Two small cams on a swivel head's housing trigger its end switches. They are shifted sideways to set the switching point and need a straight edge to slide along. This plate provides that edge.

It lies on an aluminium cover 12 mm thick, in a notch 2.2 mm deep whose flat floor is 40 mm wide. The edge must lie on the joint between cover and housing, and the cams reach 15 mm to each side of the centre line in their middle setting. Two M3 countersunk screws enter the cover 6 mm from the joint, 10.5 mm either side of centre. One of the cover's own M6 cap screws sits on the centre line, 8.5 mm behind the housing's front face, and its 10 mm head stands 1 mm out of the cover's outer face. Neither the plate nor its screws may stand above the housing's front face, since the swivel body passes 1.5 mm in front of it. The plate must not turn when a cam is pushed against it. Loads are hand forces only; coolant and chips are present. 300 a year.

I make the plate 30 mm wide, to match the cams, and 2 mm thick, so it lies 0.2 mm below the housing's face. C45 steel gives a firm edge for the cams, and nickel plating protects it from coolant.

Two screws alone would leave the edge's angle to the play in their holes. Two lugs therefore hook over the cover's outer face with 0.15 mm of play, one on each side of a 14 mm gap that clears the head of the cover's screw. They reach 2.2 mm below the plate.

The screw holes are countersunk almost through the thickness, so the heads lie flush. The piece is milled from flat steel, lugs first. A bent lug would need an inside radius just where the plate has to sit tight on the cover's corner.

CAD program (CadQuery, mm):

```python
"""Switch plate, drawn where it sits in the swivel head.

X = 0 is the housing's front face, and X runs into the housing. The joint between cover and housing is at Y = -45.5, the centre line at Z = 0.
"""

import cadquery as cq

BOTH = (1, -1)
HOUSING_END = 45.5
PORT_FACE = -57.5
NOTCH_DEPTH = 2.2
PLATE_T, PLATE_Z = 2, 15
PLATE_X = NOTCH_DEPTH - PLATE_T
LUG_T, LUG_X, LUG_Z = 1.5, 4.4, 7
PLATE_SCREW_Y, PLATE_SCREW_Z = -51.5, 10.5
LUG_PLAY = 0.15


def pair(y, z):
    return [(y, s * z) for s in BOTH]


PLATE_OUTLINE = [(PORT_FACE - LUG_T, -PLATE_Z), (-HOUSING_END, -PLATE_Z), (-HOUSING_END, PLATE_Z), (PORT_FACE - LUG_T, PLATE_Z)]

plate = cq.Workplane("YZ", origin=(PLATE_X, 0, 0)).polyline(PLATE_OUTLINE).close().extrude(PLATE_T)

# the two lugs that hook over the port cover
lugs = (
    cq.Workplane("YZ", origin=(PLATE_X, 0, 0))
    .pushPoints(pair(PORT_FACE - (LUG_T + LUG_PLAY) / 2, (PLATE_Z + LUG_Z) / 2))
    .rect(LUG_T - LUG_PLAY, PLATE_Z - LUG_Z)
    .extrude(LUG_X - PLATE_X)
)
plate = plate.union(lugs)

# countersunk holes
front = cq.Plane(origin=(PLATE_X, 0, 0), xDir=(0, 1, 0), normal=(-1, 0, 0))
result = (
    plate.copyWorkplane(cq.Workplane(front))
    .pushPoints(pair(PLATE_SCREW_Y, PLATE_SCREW_Z))
    .cskHole(3.4, 6.8, 90)  # ISO 10642 M3
)
```
